- Sits on the motor shaft of a hobby servo and drives the first wheel at 5.2:1.
- Datum: the motor's mounting face. A boss round the shaft ends at 1.2 mm; the shaft is 1.5 mm, knurled, and ends at 4.4.
- Wheel: 52 teeth, module 0.3, 20°, shift −0.4, axis 9.33 mm away, from height 2.55 to 3.55.
- The pinion turns in a round hollow 5.4 mm across that closes at 5.5. Motor and pinion go into it together, end first.
- 3.7 mN m at stall, 20,000 rpm, greased, with many reversals.
- It must never slip on the shaft.
- 50,000 a year.

52 teeth at 5.2:1 call for ten here. So few would be badly undercut, so I shift the profile by +0.4. The price is a narrow tip, 0.09 mm wide.

The load is small: 3.7 mN m at 1.5 mm radius is 2.5 N. Brass C360 carries that and cuts cleanly from bar, where it is turned, drilled and hobbed.

The bore is 1.45 mm on the 1.5 mm knurled shaft, a firm press that leaves 0.52 mm of brass beneath the teeth. The wheel needs only 1 mm of face, but the pinion is 2.8 mm long for grip on the shaft. It starts 0.4 mm above the motor's boss and ends flush with the shaft.

The tips measure 3.84 mm, so the pinion enters the 5.4 mm hollow together with the motor.

The part in build123d (millimetres):

```python
"""Motor pinion. z = 0 is its end next to the motor, 1.6 mm above the motor's mounting face."""

from collections import namedtuple
from math import acos, cos, pi, radians, sin, tan
from build123d import *

Gear = namedtuple("Gear", "module teeth shift pressure backlash", defaults=(20, 0))
SHIFT = 0.4
MOTOR_PINION = Gear(0.3, 10, SHIFT)


def tip_d(gear):
    return gear.module * (gear.teeth + 2 + 2 * gear.shift)


def root_d(gear):
    return gear.module * (gear.teeth - 2.5 + 2 * gear.shift)


MOTOR_PINION_LENGTH = 2.8
MOTOR_PINION_BORE = 1.45


def level(z):
    return Plane.XY.offset(z)


def polar(r, angle):
    return r * cos(angle), r * sin(angle)


def half_tooth(gear, r):
    """Half the angle that an involute tooth takes up at radius r."""
    pressure, pitch_r = radians(gear.pressure), gear.module * gear.teeth / 2
    thick = gear.module * (pi / 2 + 2 * gear.shift * tan(pressure)) - gear.backlash
    roll = acos(min(1, pitch_r * cos(pressure) / r))
    return thick / (2 * pitch_r) + tan(pressure) - pressure - tan(roll) + roll


def gear_outline(gear, z):
    """Involute teeth, the first of them on +x."""
    tip, root, step = tip_d(gear) / 2, root_d(gear) / 2, 2 * pi / gear.teeth
    foot = max(root, gear.module * gear.teeth / 2 * cos(radians(gear.pressure)))
    radii = [foot + (tip - foot) * k / 3 for k in range(4)]
    rising, falling = ([polar(r, side * half_tooth(gear, r)) for r in radii] for side in (-1, 1))
    start = half_tooth(gear, foot)
    with BuildLine() as tooth:
        if foot > root:
            Line(polar(root, -start), rising[0])
            Line(falling[0], polar(root, start))
        Spline(*rising)
        ThreePointArc(rising[-1], (tip, 0), falling[-1])
        Spline(*falling[::-1])
        ThreePointArc(polar(root, start), polar(root, step / 2), polar(root, step - start))
    with BuildSketch(level(z)) as teeth:
        make_face([edge.moved(place) for place in PolarLocations(0, gear.teeth) for edge in tooth.edges()])
    return teeth.sketch


with BuildPart() as pinion:
    extrude(gear_outline(MOTOR_PINION, 0), MOTOR_PINION_LENGTH, dir=(0, 0, 1))
    Hole(MOTOR_PINION_BORE / 2)

result = pinion.part
```
